This plate is the upper half of the clamp that holds four arms of a racing quadcopter, and the deck for its electronics. From the plate's centre the arms run along ±x and ±y, 28.5 mm wide and starting at radius 38; each is held by three M3 countersunk screws, at radius 43 on its centre line and at radius 67.5, 4.5 to either side, into a second plate 18 mm below. Each arm brings 40 N upward at radius 190. The nose points midway between -x and -y. Counted from it, a board stack needs four M2 fixings on a 20 mm square; a canopy needs M2 screws 33.9 ahead and behind, 12.8 to either side, and 2 mm pegs 33.9 ahead and behind, 5.5 to the right. A 1.8 mm wide cable tie, which holds two capacitors against the plate's underside, passes through it 33.9 to the right, 12.8 ahead and behind. A 7 mm wide ribbon rises 25.5 ahead of the centre. We need 200 a year, for outdoor use.

The arms' moment crosses the middle as push and pull in the two plates. With 3 mm plates their mid-planes are 21 mm apart, so each carries 40 × (190 − 38) / 21 = 290 N. Across a 27 mm limb, less a countersink, that is about 4 MPa in aluminium 7075-T6.

The screw heads set the thickness. A countersink 6.72 mm wide is 1.66 mm deep and leaves 1.34 mm in a 3 mm plate; a 2 mm plate would keep only 0.34 mm.

The outline is a cross, 154 mm from end to end, cut from sheet on a router with every hole drilled from the same side. Its limbs reach 6 mm beyond the outer countersinks. Webs between the limbs carry the canopy's holes and the cable tie's, in one pattern on all four. Four windows save mass, and the front one passes the ribbon, being about 13 mm wide where the ribbon rises. The stack's holes are 2.8 mm, for M2 press nuts. The upper edges are chamfered 0.8 mm. Four more countersunk holes lie on a 27.4 mm square.

The model, in build123d:

```python
"""Top plate."""

import math
from build123d import *

NOSE = 225                      # heading of the nose; "ahead" and "left" are counted from it
M3_CLEAR = 3.4
M2_CLEAR = 2.4
M3_CSK = 6.72                   # ISO 10642 M3
PLATE_T, PLATE_R, LIMB_W, LIMB_CLIP, PLATE_CHAMFER = 3, 77, 27, 4.5, 0.8
LIMB_ROOT, WEB_CORNER = 45.3, (37.8, 17)
WINDOW, WINDOW_CORNER = [(17, 13.5), (24.3, 13.5), (25.4, 16.2)], 1.5       # half of a window, mirrored in the diagonal
EDGE_HOLE_R, TIE_HOLE_Y, FOOT_HOLE_Y = 33.9, 5.5, 12.8
SPARE_SQUARE = 27.4             # the top plate's spare countersunk holes
ROOT_SCREWS = [(43, 0), (67.5, 4.5), (67.5, -4.5)]
STACK_NUT_HOLE = 2.8
STACK_SQUARE = 20


def square(side):
    return [(sx * side / 2, sy * side / 2) for sx, sy in ((1, 1), (-1, 1), (-1, -1), (1, -1))]


def turned(points, angle):
    c, s = math.cos(math.radians(angle)), math.sin(math.radians(angle))
    return [(x * c - y * s, x * s + y * c) for x, y in points]


def fourfold(points):
    return [p for a in (0, 90, 180, 270) for p in turned(points, a)]


def outline(points):
    """A polygon where its points put it, facing up whichever way round they run."""
    twice_area = sum(a[0] * b[1] - b[0] * a[1] for a, b in zip(points, points[1:] + points[:1]))
    return Face(Wire.make_polygon(points if twice_area > 0 else points[::-1]))


EDGE_HOLES = turned(fourfold([(EDGE_HOLE_R, s * y) for y in (TIE_HOLE_Y, FOOT_HOLE_Y) for s in (1, -1)]), NOSE)
LIMB = [(PLATE_R, LIMB_W / 2 - LIMB_CLIP), (PLATE_R - LIMB_CLIP, LIMB_W / 2), (LIMB_ROOT, LIMB_W / 2), WEB_CORNER]
PLATE_OUTLINE = fourfold([(x, -y) for x, y in LIMB[::-1]] + LIMB)
WINDOW_OUTLINE = WINDOW + [(y, x) for x, y in WINDOW[::-1]]


def plate_blank():
    with BuildPart() as plate:
        with BuildSketch():
            add(outline(PLATE_OUTLINE))
            with BuildSketch(mode=Mode.PRIVATE) as window:
                add(outline(WINDOW_OUTLINE))
                fillet(window.vertices(), WINDOW_CORNER)
            with PolarLocations(0, 4):
                add(window.sketch, mode=Mode.SUBTRACT)
        extrude(amount=PLATE_T)
        chamfer(plate.edges().group_by(Axis.Z)[-1], PLATE_CHAMFER)
        with Locations(EDGE_HOLES):
            Hole(M2_CLEAR / 2)
    return plate.part


with BuildPart() as plate:
    add(plate_blank())
    with Locations([(x, y, PLATE_T) for x, y in fourfold(ROOT_SCREWS) + turned(square(SPARE_SQUARE), NOSE)]):
        CounterSinkHole(M3_CLEAR / 2, M3_CSK / 2, counter_sink_angle=90)
    with Locations(turned(square(STACK_SQUARE), NOSE)):
        Hole(STACK_NUT_HOLE / 2)

result = plate.part
```
